A toy carries a child's phone between two spring-loaded jaws. Each jaw needs a soft lining that grips the phone's edge.

- Jaw face: flat ABS, 26 mm wide and 11.8 mm high between the holder's back plate and a lip. The lip stands out 2.4 mm and must still overlap the phone.
- Phones: up to 240 g and 7 to 10 mm thick, bare or in a case; no scratches or marks.
- Grip: 4.5 N on the narrowest phone (58 mm) to 20 N on the widest (85 mm).
- The lining must stay put when phones are pushed in and pulled out lengthwise.
- Use indoors and in sunshine.
- 60,000 a year.

A flat strip does this job, so it is die cut from self-adhesive EPDM sheet. That needs only a simple cutting die, and EPDM stands up to sunlight.

The strip is 1.5 mm thick. The lip stands out 2.4 mm, so 0.9 mm of it still covers the phone's front edge. At 10.6 x 22 mm the pad leaves 0.6 mm to the lip and to the back plate, and 2 mm at each end, so it can be stuck on by hand without riding up. The corners are rounded by 1 mm, because square ones peel first when a phone slides past.

Two pads at 4.5 N must hold 2.4 N of phone, which asks for a friction of 2.4 / 9 = 0.27. Dry rubber gives about twice that or more.

The model, in CadQuery:

```python
"""Jaw pad."""

import cadquery as cq

PAD = (10.6, 22, 1.5)

result = (
    cq.Workplane("XY")
    .box(*PAD, centered=(True, True, False))
    .edges("|Z")
    .fillet(1)
)
```
